A 25 g desk robot, whose body spins above its stand, needs one piece that forms two opposite legs; a second pair stands at 90 degrees to it. Measured from the spin axis and the desk top, the piece lies on a nylon disc 25.6 mm across with its top face at 18 mm, round a pilot 3.4 mm across and 0.8 mm high with a 0.3 mm fillet at its foot; the body turns above it from 20.5 mm up, within 9 mm of the axis, and the feet must stay in a 95 mm circle. Each foot carries 0.06 N, the centre of mass is 61 mm up, the robot must fall back from a 20 degree tilt and resist 0.7 mN m on a smooth desk, and the legs must spring back when pushed down to it; 500 are needed a year, for dry rooms.

The tilt sets the stance. Feet at 40.5 mm put the tipping line at 28.6 mm, which gives atan(28.6/61) = 25°. Their friction, 0.3 × 0.25 N × 40.5 mm = 3 mN m, holds the torque four times over.

Both legs are one strip of 0.8 mm rigid PVC, die-cut flat and folded hot, so the joint to the disc has no seam. The 3.6 mm hole is countersunk underneath to clear the pilot's fillet. The hip fold begins at 13 mm, just outside the disc. Folded to 90°, the legs would let the robot sink about 1 mm too low under its own weight, so each hip is folded 2° further, to 92°. That sets the free feet 27.5 mm × tan 2° = 1 mm lower, and the weight takes this up again. The second pair is folded likewise, so that all four feet carry. The program builds the legs as folded; the heights and radii given here are those of the standing robot.

From there the leg drops into a trough 6.2 mm above the desk, then rises at 60° to the knee. When the robot is pushed down the trough lands first and limits the bending, to under 20 MPa by estimate, still to be tested. The strip narrows from 7 mm at the hip to 2 mm at the foot, as the bending moment falls. At rest the stress where the trough begins is about 2.4 MPa.

CAD program (CadQuery, mm):

```python
"""Upper legs, as folded, before the robot's weight opens them. z = 0 is the disc's top face, 18 mm above the desk once the robot stands; the spin axis is z."""

from math import copysign, cos, radians, sin
import cadquery as cq

SHEET = 0.8  # white rigid PVC
BEND_R = 0.8  # inside radius of a square fold
GEAR_TOP = 18  # the disc's top face, above the table
HUB_D = 3.4  # the disc's pilot
PILOT_PLAY = 0.2
LEAD_IN = 0.3  # countersink of the hole
LEG_W = 7
TROUGH_W = 6.5
KNEE_W = 5.3
FOOT_W = 2
HIP_X = 13  # from the axis to the fold, which begins clear of the disc
TROUGH_Z = 9.3  # centre of the trough's bend
TROUGH_R = 2.3
THIGH_ANGLE = 60
THIGH_L = 14.5
KNEE_R = 3.6
SHIN_ANGLE = 70
HIP_PRESET = 2  # each hip is folded so much past square, and the robot's weight takes it up
UPPER_LEGS_Z = GEAR_TOP
LEG_HOLE_D = HUB_D + PILOT_PLAY


def leg_table(root_z):
    """Bend table of one leg, from the axis outward. The shin is as long as it takes to reach the table top under the robot's weight."""
    drop = root_z - BEND_R - TROUGH_Z
    trough, knee = TROUGH_R + SHEET / 2, KNEE_R + SHEET / 2
    thigh, shin = radians(THIGH_ANGLE), radians(SHIN_ANGLE)
    knee_z = TROUGH_Z - trough * cos(thigh) + THIGH_L * sin(thigh) - knee * cos(thigh)
    return [(HIP_X, LEG_W, -90 - HIP_PRESET, BEND_R),
            (drop, TROUGH_W, 90 + THIGH_ANGLE, TROUGH_R),
            (THIGH_L, KNEE_W, -THIGH_ANGLE - SHIN_ANGLE, KNEE_R),
            ((knee_z + KNEE_R * cos(shin)) / sin(shin), FOOT_W, 0, 0)]


LEG_START = cq.Plane(origin=(0, 0, SHEET / 2), xDir=(0, -1, 0), normal=(0, 0, 1))


def bent_strip(plane, table):
    """A strip of the sheet, flange by flange and bend by bend."""
    width = table[0][1]
    strip = cq.Workplane()
    for length, end_width, angle, radius in table:
        flange = (
            cq.Workplane(plane)
            .polyline([(-width / 2, 0), (width / 2, 0), (end_width / 2, length), (-end_width / 2, length)])
            .close()
            .extrude(SHEET / 2, both=True)
        )
        strip = strip.union(flange)
        end, width = plane.origin + plane.yDir * length, end_width
        if angle:
            side = copysign(1, angle)
            offset = side * (radius + SHEET / 2)
            # local y of the section points against the sheet's normal
            bend = (
                cq.Workplane(cq.Plane(origin=end, xDir=plane.xDir, normal=plane.yDir))
                .rect(width, SHEET)
                .revolve(abs(angle), (0, -offset, 0), (side, -offset, 0))
            )
            strip = strip.union(bend)
            centre = end + plane.zDir * offset
            turned = plane.rotated((angle, 0, 0))
            plane = cq.Plane(origin=centre - turned.zDir * offset, xDir=turned.xDir, normal=turned.zDir)
    return strip


root_z = UPPER_LEGS_Z

leg = bent_strip(LEG_START, leg_table(root_z))
legs = (
    leg.mirror("YZ", union=True)
    .copyWorkplane(cq.Workplane("YX"))  # faces down, to the gear
    .cskHole(LEG_HOLE_D, LEG_HOLE_D + 2 * LEAD_IN, 90, depth=SHEET)
)

result = legs
```
